Where the cable enters a flexible 240 V heater mat, something must seal the joints and hold the cable against 30 N. Datum: middle of the back sheet's lower edge, heights from its inner face.

- Front sheet, silicone like the back sheet, 0.8 mm thick: throat 5 mm wide up to y 6, then a window 22 x 11 mm.
- Cable sheath, silicone-coated glass braid: on x 0 to y 12; presses to 2.9 x 2 mm, no flatter.
- Two cores, 1.05 mm, their PTFE etched so that silicone bonds to it: from x ±0.6, each turning outwards and back at 3 mm radius from y 13.
- Two splices, 1.6 x 1.1 x 3 mm: below y 13, centred at x ±6.85.
- Heating cord, 0.5 mm: from the splices to sheet level at x ±11, y 8.5.

Leads lie at height 1 mm. A flat cover follows your outline. Live metal needs a 3 mm sealed path. Expect 160 °C; 20,000 a year.

Only a material that flows round the wires and then bonds can do this, so it is silicone, laid in uncured under and over the joints. A pocket in the press platen shapes it while the mat cures.

The sheath sets the depth at 2 mm, which leaves 0.45 mm of filler above and below each splice. The outline is 30 x 20 mm with 3 mm corners, starting 0.5 mm inside the mat's edge. It fills the window and laps the front sheet 1.2 mm thick, by 4 mm at the sides. From the cord, the sealed path there is about 4.5 mm.

The sheath is held over 11.5 mm. With the back sheet and cover, that is about 99 mm² of bond, so 30 N shears it at 0.3 MPa. Inside each core's turn the filler leaves a post almost 5 mm across, which hooks the core if the sheath slips. Both holds still need a pull test.

The model, in FreeCAD:

```python
"""Joint filler."""

import FreeCAD as App
import Part
from FreeCAD import Vector
import math

SHEET_T = 0.8
RULE_R = 0.5  # least corner of a steel rule
PATCH_W, PATCH_H, PATCH_R, PATCH_INSET = 30, 20, 3, 0.5
WINDOW_W, WINDOW_H, WINDOW_R = 22, 11, 1  # room in the front sheet for the lead joints
THROAT_W, THROAT_L = 5, 6  # room in the front sheet for the sheath
FILLER_T = 2  # from the back sheet to the cover
LEAD_Z = FILLER_T / 2
CORE_D = 1.05
SHEATH_IN, OVAL_W = 12, 2.9  # in the mat the hollow sheath lies oval, its bore 2.3 x 1.4 clear of the cores
CORE_X, HOOK_Y, HOOK_R = 0.6, 13, 3  # each core turns back round a post of filler, which hooks it against a pull
SPLICE_W = 1.6
SPLICE_H = 1.1
SPLICE_L = 3
CORD_D = 0.5
TAIL_Y, TAIL_R, RAMP_L = 8.5, 1.5, 2  # its tails rise in the window to the splices
STRANDS_X = CORE_X + 2 * HOOK_R
END_X = STRANDS_X + CORD_D


def upright_edges(shape, x):
    return [e for e in shape.Edges if e.BoundBox.ZLength > SHEET_T / 2 and abs(e.CenterOfMass.x - x) < 1e-6]


def fillet_polyline(points, radius):
    edges = []
    start = points[0]
    for before, corner, after in zip(points, points[1:], points[2:]):
        way_in = (corner - before).normalize()
        way_out = (after - corner).normalize()
        half_turn = way_in.getAngle(way_out) / 2
        setback = radius * math.tan(half_turn)
        inward = (way_out - way_in).normalize()
        arc_start = corner - way_in * setback
        arc_mid = corner + inward * (radius / math.cos(half_turn) - radius)
        arc_end = corner + way_out * setback
        edges.append(Part.LineSegment(start, arc_start).toShape())
        edges.append(Part.Arc(arc_start, arc_mid, arc_end).toShape())
        start = arc_end
    edges.append(Part.LineSegment(start, points[-1]).toShape())
    return Part.Wire(edges)


def make_round_pipe(path, start, direction, diameter):
    profile = Part.Wire([Part.Circle(start, direction, diameter / 2).toShape()])
    return path.makePipeShell([profile], True, False)


def make_patch():
    patch = Part.makeBox(PATCH_W / 2, PATCH_H, FILLER_T - SHEET_T, Vector(0, PATCH_INSET, SHEET_T))
    return patch.makeFillet(PATCH_R, upright_edges(patch, PATCH_W / 2))


def make_plug():
    """The filler in the window and the throat of the front sheet."""
    window = Part.makeBox(WINDOW_W / 2, WINDOW_H, SHEET_T, Vector(0, THROAT_L, 0))
    throat = Part.makeBox(THROAT_W / 2, THROAT_L - PATCH_INSET, SHEET_T, Vector(0, PATCH_INSET, 0))
    plug = window.fuse(throat).removeSplitter()
    plug = plug.makeFillet(WINDOW_R, upright_edges(plug, WINDOW_W / 2))
    corner = Vector(THROAT_W / 2, THROAT_L, SHEET_T / 2)
    return plug.makeFillet(RULE_R, [e for e in plug.Edges if e.CenterOfMass.isEqual(corner, 1e-6)])


def make_core():
    start, hook = Vector(CORE_X, 0, LEAD_Z), Vector(CORE_X, HOOK_Y, LEAD_Z)
    path = Part.Wire([
        Part.LineSegment(start, hook).toShape(),
        Part.Arc(hook, hook + Vector(HOOK_R, HOOK_R, 0), hook + Vector(2 * HOOK_R, 0, 0)).toShape(),
    ])
    return make_round_pipe(path, start, Vector(0, 1, 0), CORE_D)


def make_cord_tail():
    sill = WINDOW_W / 2
    points = [
        Vector(END_X, HOOK_Y, LEAD_Z),
        Vector(END_X, TAIL_Y, LEAD_Z),
        Vector(sill - RAMP_L, TAIL_Y, LEAD_Z),
        Vector(sill, TAIL_Y, 0),
        Vector(PATCH_W / 2, TAIL_Y, 0),
    ]
    return make_round_pipe(fillet_polyline(points, TAIL_R), points[0], Vector(0, -1, 0), CORD_D)


def make_splice():
    x, r = STRANDS_X + CORD_D / 2, SPLICE_H / 2
    left, right = x - (SPLICE_W / 2 - r), x + (SPLICE_W / 2 - r)
    low, high = LEAD_Z - r, LEAD_Z + r
    a, b = Vector(left, HOOK_Y, low), Vector(right, HOOK_Y, low)
    c, d = Vector(right, HOOK_Y, high), Vector(left, HOOK_Y, high)
    slot = Part.Wire([
        Part.LineSegment(a, b).toShape(),
        Part.Arc(b, Vector(right + r, HOOK_Y, LEAD_Z), c).toShape(),
        Part.LineSegment(c, d).toShape(),
        Part.Arc(d, Vector(left - r, HOOK_Y, LEAD_Z), a).toShape(),
    ])
    return Part.Face(slot).extrude(Vector(0, -SPLICE_L, 0))


# pressed and cured round the sheath, the cores, the splices and the cord's tails
half = make_patch().fuse(make_plug()).removeSplitter()
half = half.cut(Part.makeCylinder(OVAL_W / 2, SHEATH_IN, Vector(0, 0, LEAD_Z), Vector(0, 1, 0)))
half = half.cut(make_core())
half = half.cut(make_cord_tail())
half = half.cut(make_splice())
filler = half.fuse(half.mirror(Vector(0, 0, 0), Vector(1, 0, 0))).removeSplitter()

result = filler
Part.show(result)
```
